In the knee drive of a powered leg exoskeleton, this part joins the gear's flexible cup to the leg's hub and clamps the output bearing. Heights run from the lower face of the bearing's inner ring, toward the gear.

- Inner ring: bore 40, outside 51.5, height 0 to 10. The hub bears on its lower face and fills its bore up to 1.7.
- Hub: six M4 screws from below, ending at 9.5, and two opposite 4 mm dowels, ending at 11. All eight are evenly spaced on a 32 circle, with a dowel at 22.5°.
- Cup: seats at 12.5; boss 32, bore 16, 4.3 thick under a 2 mm washer. Eight M5 class 12.9 screws on a 24 circle, from 0°, end at 4.8. Outside the boss its thin floor, 0.3 above the seat, flexes.
- Shaft bearing 13 outside, 5 wide, lower face at 13.5, on a 0.5 shim with 0.03 end play.
- A 3 mm sensor rod is bonded on the axis.
- Torque: 107 N m peak. 200 a year.

Everything here must run true to one axis, so the flange is turned, then drilled. A 40 mm body fills the ring's bore. A 48 mm lip presses on the inner ring and stays inside its 51.5 mm edge, clear of the outer ring. The body starts at 2.0, leaving 0.3 mm to the hub, so the screws clamp the ring and not the two parts on each other.

The cup's screws hold by friction: 8 × 10 kN × 0.15 × 12 mm = 144 N m, against 107. They have 7.7 mm of thread, which is why the material is 7075. If the hub's screws gave no friction, each dowel would carry 107 / 0.032 = 3.3 kN, or 93 MPa on its 9 mm of hole. The two screw circles are staggered, which leaves 2.2 mm between holes.

A 16 mm spigot centres cup and washer and holds the shaft bearing inside it. From the boss's edge to 38 mm the face stays flat, 0.3 mm below the flexing floor; beyond 38 mm it slopes away.

The model, in FreeCAD:

```python
"""Output flange. The knee's: flexspline and hub are each screwed to it.
Z is 0 at 11 mm below the lower face of the bearing's inner ring, so heights here are the brief's plus 11."""

import math
import FreeCAD as App
import Part
from FreeCAD import Vector

ROLLER_U = 11
FLANGE_U = 13
SHOULDER_D = 48
HUB_PCD = 32
PILOT_BEARING_U = 24.5
BEARING_SHIM, END_PLAY = 0.5, 0.03  # the shim is picked from 0.3 to 0.7 to leave the input shaft this play
REAMED = {3: 3.02, 4: 4.02}  # for dowels, which are set with retaining compound
LEAD_IN = 0.4


def polar(r, angle):
    return r * math.cos(math.radians(angle)), r * math.sin(math.radians(angle))


def bolt_circle(pcd, count, first=0):
    return [polar(pcd / 2, first + 360 * k / count) for k in range(count)]


def discs(d, spots, z0, z1):
    return [Part.makeCylinder(d / 2, z1 - z0, Vector(x, y, z0)) for x, y in spots]


def turned(*profile):
    """Revolves a profile of (diameter, z)."""
    points = [Vector(d / 2, 0, z) for d, z in profile]
    face = Part.Face(Part.makePolygon(points + points[:1]))
    return face.revolve(Vector(0, 0, 0), Vector(0, 0, 1), 360)


bore = 16  # output boss bore, H7
boss_pcd = 24  # output bolt circle
boss_screw = 5  # output screws, class 12.9
flex_u = 23.5  # the output face
GEAR_BN = 8  # screws of the output
ROLLER_D = 40  # bore
ROLLER_B = 10  # width
HUB_HOLES = bolt_circle(HUB_PCD, 8, 22.5)
HUB_DOWELS, HUB_SCREWS = HUB_HOLES[::4], [p for k, p in enumerate(HUB_HOLES) if k % 4]
ROLLER_TOP = ROLLER_U + ROLLER_B
PILOT_FLOOR_U, FLANGE_RECESS_U = PILOT_BEARING_U - BEARING_SHIM - END_PLAY, PILOT_BEARING_U - 1


def flange_body(lip_u, face_d, seat):
    """Fills the roller bearing, centres the flexspline and its washer, and seats a 686 bearing on its shim."""
    pilot_top, floor = PILOT_BEARING_U + seat, PILOT_FLOOR_U
    return turned(
        (REAMED[3], FLANGE_U), (ROLLER_D - 2 * LEAD_IN, FLANGE_U), (ROLLER_D, FLANGE_U + LEAD_IN), (ROLLER_D, lip_u), (SHOULDER_D, lip_u), (SHOULDER_D, flex_u - 0.8),
        (face_d + 2, flex_u - 0.8), (face_d, flex_u), (bore, flex_u), (bore, pilot_top - 0.3), (bore - 0.6, pilot_top),
        (13.6, pilot_top), (13, pilot_top - 0.3), (13, floor), (10, floor), (10, FLANGE_RECESS_U), (REAMED[3], FLANGE_RECESS_U))


flange = flange_body(ROLLER_TOP, 38, 5)
flange = flange.cut(discs(4, HUB_SCREWS, FLANGE_U, flex_u) + discs(REAMED[4], HUB_DOWELS, FLANGE_U, flex_u))
flange = flange.cut(discs(boss_screw, bolt_circle(boss_pcd, GEAR_BN), FLANGE_U, flex_u))

result = flange
Part.show(result)
```
